Two battery packs slide into a box on a drone and plug into sockets at its rear. Please design the rear panel that carries those sockets; 100 a year.

Measure from the box's centreline and the underside of its floor. The corner posts have M4 threads at ±129 mm across, at heights 50 and 134. Each socket is fixed by two M4 screws at height 60, at 45.5 and 77.5 mm either side of the centreline. The side walls' outer faces are at ±137, and the panel should cover their ends. A shell passes overhead at height 165. Nothing limits the room behind.

Packs are stopped elsewhere, so a socket passes on only its plug's force: allow 50 N, one pack at a time. The panel may give up to 2 mm under it. Expect rain and vibration.

Stiffness settles this panel. It is held only at its posts, 258 mm apart, and a socket pushes 67.5 mm from one of them.

In 2 mm aluminium, treated as a beam 164.5 mm deep, 50 N bows it about 1.4 mm at the socket, inside the 2 mm allowed. A plastic laminate of the same thickness, with about a tenth of the stiffness, would give more than 10 mm. A thicker sheet would add mass for no need.

The outline is a plain rectangle, 274 by 164.5 mm, with 2 mm corners. It covers the ends of both side walls and stops 0.5 mm below the shell. Eight 4.5 mm holes take the four post screws and four socket screws. There are no bends or threads, so laser cutting finishes the shape; it is then tumbled and anodised against the weather.

The part in OpenSCAD (millimetres):

```openscad
// Box back, drawn lying flat: Y is the height above the underside of the box's floor, Z the thickness.

$fn = 96;

BOTH = [1, -1];
CLEAR_4 = 4.5;
ARM_Z = 1015;
ROOT_H = 46;
PLATE_T = 3;
DECK = ROOT_H / 2 + PLATE_T;
SHELL_T = 2;
CROSS_Z = 812;
CROSS_D = 20;
BOX_W = 274;
PANEL_T = 2;
BAR = 12;
BOX_Z = CROSS_Z + CROSS_D / 2;
BOX_TOP = ARM_Z - DECK - SHELL_T - 0.5;
BOX_H = BOX_TOP - BOX_Z;
BAR_X = BOX_W / 2 - PANEL_T - BAR / 2;
POST_FACE_SCREWS = [50, 134];
BATTERY_X = 61.5;
DOCK_Z = 60;
DOCK_SCREW = 16;
CORNER_R = 2;

BACK_SCREWS = [for (s = BOTH, z = POST_FACE_SCREWS) [s * BAR_X, z]];
DOCK_SCREWS = [for (s = BOTH, t = BOTH) [s * BATTERY_X + t * DOCK_SCREW, DOCK_Z]];

module circles(spots, d) {
    for (p = spots)
        translate(p)
            circle(d = d);
}

linear_extrude(height = PANEL_T)
    difference() {
        translate([-BOX_W / 2, 0])
            offset(r = CORNER_R)
                offset(delta = -CORNER_R)
                    square([BOX_W, BOX_H]);
        circles(concat(BACK_SCREWS, DOCK_SCREWS), CLEAR_4);
    }
```
